- Bone between the driven joint and the tip joint of a robot's finger. 500 a year.
- Datum (mm): driven joint's axis; z along the link, y toward the pad, x across.
- Driven joint: a gear housing 9.6 wide stands between this part's sides and turns 90°. The shaft brings 0.7 N m through a 4.83 square at x 5–7.9; its other end is 2.5 across, at x -6.2 to -7.9.
- Stop: 2° past straight this part must land on a steel plate's end, at z -5.6 when straight, x 4.8–6.3, and bear the full torque.
- Tip joint: axis (y, z) = (-1.5, 31), 2 mm pin, tip piece 12.2 wide.
- A coupling link 1 thick runs at x -5.5 from (-3, 3.6) to (3.2, 34.8), and dips toward the back as the joint bends.
- Covers: M1.6 screws from both sides at (-2, 12), (-2, 25), and from the pad's side at z 9.7.
- Finger width with covers 18.4.
- 10 N at the fingertip.

Two joints with something between the sides at each end call for a channel: two cheeks joined by a web on the back. I mill it from 7075, with the outline and holes from the side, then the web's ends and the channel.

All the torque enters at +x, so that cheek is 2.9 mm thick round the square and the other is 1.7 mm. The shaft is pressed 0.03 mm tight into the square, which leaves no play between shaft and link.

The thick cheek also has a heel with a flat sole angled by 2°. At the stop it meets the plate's end about 3.4 mm from the axis: 0.7 N m makes some 205 N on 1.6 mm², about 130 MPa, which 7075 bears.

The web is 1.6 mm thick. On the coupling link's side it is notched back to z = 14, where the link dips in. A rib 5 mm wide rises from the web to take the pad-side screw. The inside is 12.4 mm wide at the tip, 0.1 mm clear on each side.

CAD program (OpenSCAD, mm):

```openscad
// Middle link. A channel: two cheeks, a web on its back and a rib for the palm cover's screw. The thick cheek has a heel, the end stop of the straight joint.

$fn = 96;
eps = 0.01;

PITCH = 0.35; // M1.6
RUN_OUT = 3; // pitches of drilled hole under a blind thread
LEAD_IN = 0.3;
PIN_D = 2; // dowels and link pins
MIDDLE_JOINT = [4, 40];
PLATE_END = 34.4;
LINK_SQUARE = 4.8;
SQUARE_R = 0.8;
SHAFT_END_D = 2.5;
TIP_JOINT = [-1.5, 31];
FORK_IN = 6.2;
FORK_OUT = 7.9;
FORK_R = 5.2;
FORK_END_R = 3.2;
FORK_BOSS_X = 5; // the cheek that takes the torque is thicker
// so far past straight the heel of that cheek lands on the end of the side plate
HEEL_STOP = 2;
HEEL_Y = -3;
HEEL_R = 1;
// the coupling link dips into the notch
WEB_Y = [-FORK_R, -3.6];
WEB_Z = [7.5, 25];
WEB_NOTCH_Z = 14;
RIB_HALF = 2.5;
RIB_Z = [7.5, 20];
RIB_TOP = 1.8;
RIB_SCREW_Z = 9.7;
MIDDLE_COVER_SCREWS = [[-2, 12], [-2, 25]];
SIDES = [-1, 1];

function unit(v) = v / norm(v);
function xy(c) = [c[0], c[1]];

// The points of one corner: an arc from one leg to the other.
function rounded(here, back, on, r) =
    let (half = acos(back * on) / 2,
         centre = here + unit(back + on) * r / sin(half),
         start = here + back * r / tan(half) - centre,
         from = atan2(start[1], start[0]),
         way = back[1] * on[0] - back[0] * on[1] > 0 ? 1 : -1,
         sweep = 180 - 2 * half,
         steps = max(2, ceil($fn * sweep / 360 - 0.001)))
    [for (i = [0 : steps])
        let (a = from + way * sweep * i / steps)
        centre + r * [cos(a), sin(a)]];

// A face through corners [u, v], or [u, v, radius] where a corner is rounded.
module outline(corners) {
    n = len(corners);
    polygon([
        for (k = [0 : n - 1])
            let (c = corners[k],
                 here = xy(c),
                 back = unit(xy(corners[(k + n - 1) % n]) - here),
                 on = unit(xy(corners[(k + 1) % n]) - here))
            each (len(c) > 2 ? rounded(here, back, on, c[2]) : [here])
    ]);
}

module strip(u0, u1, v0, v1, radius) {
    outline([[u0, v0, radius], [u1, v0, radius], [u1, v1, radius], [u0, v1, radius]]);
}

// Extrudes an outline (y, z).
module along_x(x0, x1) {
    translate([x0, 0, 0]) rotate([90, 0, 90]) linear_extrude(x1 - x0) children();
}

// Extrudes an outline (x, z).
module along_y(y0, y1) {
    translate([0, y1, 0]) rotate([90, 0, 0]) linear_extrude(y1 - y0) children();
}

// A hole at (y, z) from the outside of a cheek inward; mouth is the diameter of its lead-in.
module hole(side, at, d, depth, mouth = 0) {
    translate([side * FORK_OUT, at[0], at[1]]) rotate([0, -side * 90, 0]) {
        translate([0, 0, -eps]) cylinder(d = d, h = depth + 2 * eps);
        if (mouth > 0)
            translate([0, 0, -eps])
                cylinder(r1 = mouth / 2 + eps, r2 = d / 2, h = (mouth - d) / 2 + eps);
    }
}

// A blind thread with the tap drill's hole under it.
module tapped(size, pitch, depth) {
    drill_r = (size - pitch) / 2;
    bottom = depth + RUN_OUT * pitch;
    rotate_extrude()
        polygon([[0, -eps], [size / 2, -eps], [size / 2, depth], [drill_r, depth],
                 [drill_r, bottom], [0, bottom + drill_r / tan(59)]]);
}

// A hole along x through both cheeks, with a lead-in at both ends.
module across(at, d) {
    for (side = SIDES)
        hole(side, at, d, FORK_OUT, mouth = d + LEAD_IN);
}

module square_outline(across_flats, radius) {
    h = across_flats / 2;
    strip(-h, h, -h, h, radius);
}

function sole(y) = [y, (PLATE_END - MIDDLE_JOINT[1]) / cos(HEEL_STOP) - y * tan(HEEL_STOP)];

// At the stop its sole lies flat on the side plate's end.
module heel_outline() {
    outline([[0, 0], [-FORK_R, 0], concat(sole(-FORK_R), [HEEL_R]), sole(HEEL_Y), [0, -FORK_R]]);
}

module side_outline() {
    y = TIP_JOINT[0];
    z = TIP_JOINT[1];
    end = z + FORK_END_R;
    outline([
        [-FORK_R, -FORK_R, FORK_R],
        [WEB_Y[0], WEB_Z[1] + 1, 3],
        [y - FORK_END_R, z - 1.5, 3],
        [y - FORK_END_R, end, FORK_END_R],
        [y + FORK_END_R, end, FORK_END_R],
        [y + FORK_END_R, z - 2],
        [RIB_TOP, z - 4],
        [RIB_TOP, 6, 3],
        [FORK_R, 2, FORK_R - 1],
        [FORK_R, -FORK_R, FORK_R]
    ]);
}

module channel() {
    along_y(WEB_Y[1], 10)
        difference() {
            outline([[-FORK_IN, -10], [FORK_BOSS_X, -10], [FORK_BOSS_X, FORK_R],
                     [FORK_IN, WEB_Z[0], 2], [FORK_IN, 40], [-FORK_IN, 40]]);
            strip(-RIB_HALF, RIB_HALF, RIB_Z[0], RIB_Z[1], 1);
        }
}

// The openings in the back, below and above the web.
module rooms() {
    along_y(-10, WEB_Y[1] + eps) {
        outline([[-FORK_IN, -10], [FORK_BOSS_X, -10], [FORK_BOSS_X, WEB_Z[0], 1.6],
                 [-RIB_HALF, WEB_Z[0], 1], [-RIB_HALF, WEB_NOTCH_Z, 1.6],
                 [-FORK_IN, WEB_NOTCH_Z, 1.6]]);
        strip(-FORK_IN, FORK_IN, WEB_Z[1], 40, 1.6);
    }
}

difference() {
    union() {
        along_x(-FORK_OUT, FORK_OUT) side_outline();
        along_x(FORK_BOSS_X, FORK_OUT) heel_outline();
    }
    channel();
    rooms();
    hole(-1, [0, 0], SHAFT_END_D, FORK_OUT - FORK_IN);
    along_x(FORK_BOSS_X - eps, FORK_OUT + eps) square_outline(LINK_SQUARE, SQUARE_R);
    across(TIP_JOINT, PIN_D);
    for (side = SIDES, at = MIDDLE_COVER_SCREWS)
        hole(side, at, 1.6, FORK_OUT - FORK_IN);
    translate([0, RIB_TOP, RIB_SCREW_Z]) rotate([90, 0, 0]) tapped(1.6, PITCH, 4.2);
}
```
